A locknut clamps two ball bearings on a small lead screw, but the screw's thread begins some way past the bearings. This piece bridges the distance. Lengths are from the exposed face of the second inner ring.

- Inner ring: 5 mm bore, 8.5 mm outside.
- Screw: 5 mm ground journal up to 1.5 mm, then a relief, then M5 x 0.5 from 2.5 to 9 mm.
- Locknut: 4.7 mm high, 8 mm across flats, to sit wholly on thread.
- Around it: a fixed ring with a 13 mm bore.
- Clamping force: about 1,000 N, from 1 N m on the locknut.
- It turns with the screw at up to 600 rpm and must not tilt the inner ring.
- Needed: 300 a year.

The length has a window. Below 2.5 mm the locknut would run off the start of the thread; above 4.3 mm its far end would leave the thread. 3.5 mm lies near the middle.

An outside diameter of 8 mm keeps the piece within the inner ring's 8.5 mm, so it cannot touch the stationary part of the bearing, and clears the fixed ring by 2.5 mm. The bore of 5.05 mm slides over journal and thread with little play. The 1,000 N clamp presses on about 25 mm² at the chamfered end, or 40 MPa, which 303 stainless bears easily.

It is turned, reamed and parted from bar. A face out of square would tilt the inner ring, so both faces are then ground parallel.

The model, in OpenSCAD:

```openscad
// Spacer.

$fn = 96;

LEAD_IN = 0.3;
SPACER_D = 8;
SPACER_BORE = 5.05;
SPACER_LENGTH = 3.5;
eps = 0.01;

// What a hole takes away: its mouth is at z = 0, and it runs down.
module cavity(d, depth, lead_in = LEAD_IN) {
    r = d / 2;
    rotate_extrude()
        polygon([
            [0, eps],
            [r + lead_in + eps, eps],
            [r, -lead_in],
            [r, -depth - eps],
            [0, -depth - eps]
        ]);
}

difference() {
    cylinder(d = SPACER_D, h = SPACER_LENGTH);
    translate([0, 0, SPACER_LENGTH])
        cavity(SPACER_BORE, SPACER_LENGTH);
}
```
